This seal works on a small piston that times a self-closing tap. When the piston is pushed down its bore, water below must pass the seal quickly; on the way up the seal must hold a suction of up to 1.8 bar, so that the space refills only through a 0.2 mm deep groove along the bore. The piston has a groove 11 mm across and 3.8 mm wide, between a 15.4 mm land below and a 13 mm stem above, and the seal goes on over the land from a cone. The bore narrows from 16.1 to 15.9 mm over the seal's 8 mm travel. Clean water reaches 65 °C. Friction adds directly to the user's push, so it should be low. The yearly need is 20,000.

A one-way seal suggests a V that opens upward. Water from below folds the outer lip inward; suction from below lets the water above spread it against the bore.

EPDM of 70 Shore A suits warm water, and stretches from 10.6 mm over the 15.4 mm land. It is compression moulded, with the mould parting at the ends of the lips. The outer lip meets the bore at that very edge, so its flash must be trimmed flush, without a nick, or the seal leaks on the way up and the tap shuts early.

The bore is 10.6 mm, so the seal grips its 11 mm seat. The outer lip is moulded at 16.2 mm, just over the bore, for light contact and low friction. On the piston it grows to about 16.5, so the bore bends it in by 0.2 to 0.3 mm a side, which so thin a lip answers with only some 2 N all round. Both lips are 0.8 mm thick, measured radially (the sloping outer one is 0.73 mm square to its faces), and end in a flat, which a mould fills reliably.

The heel is only 14.4 mm across. Stretched on the piston it grows to about 14.7 and stays some 0.6 mm off the bore, so water reaches the lip on a fast push and cannot jam the heel against the wall. At 3.5 mm high, the seal has 0.3 mm of play in its groove.

The part in CadQuery (millimetres):

```python
"""Lip seal."""

import cadquery as cq

HUB_D = 11
DAMPER_BORE = 16
LIP_H, LIP_HEEL, LIP_T = 3.5, 1.5, 0.8
LIP_ID, LIP_OD = HUB_D - 0.4, DAMPER_BORE + 0.2  # as moulded; it is stretched on the hub, and only its lip meets the bore
HEEL_D = 14.4  # the seal's heel stands well clear of the bore, so that the water passes it on a quick push


def section(*outlines):
    """Half section of a round piece, from (diameter, height) corners."""
    return cq.Workplane("XZ").polyline([(d / 2, z) for outline in outlines for d, z in outline]).close()


LIP_VEE = [(LIP_OD - 2 * LIP_T, LIP_H), (HEEL_D - 2 * LIP_T, LIP_HEEL), (LIP_ID + 2 * LIP_T, LIP_HEEL), (LIP_ID + 2 * LIP_T, LIP_H)]

seal = section(
    [(LIP_ID, LIP_H), (LIP_ID, 0), (HEEL_D, 0), (HEEL_D, LIP_HEEL), (LIP_OD, LIP_H)], LIP_VEE
).revolve(360, (0, 0, 0), (0, 1, 0))

result = seal
```
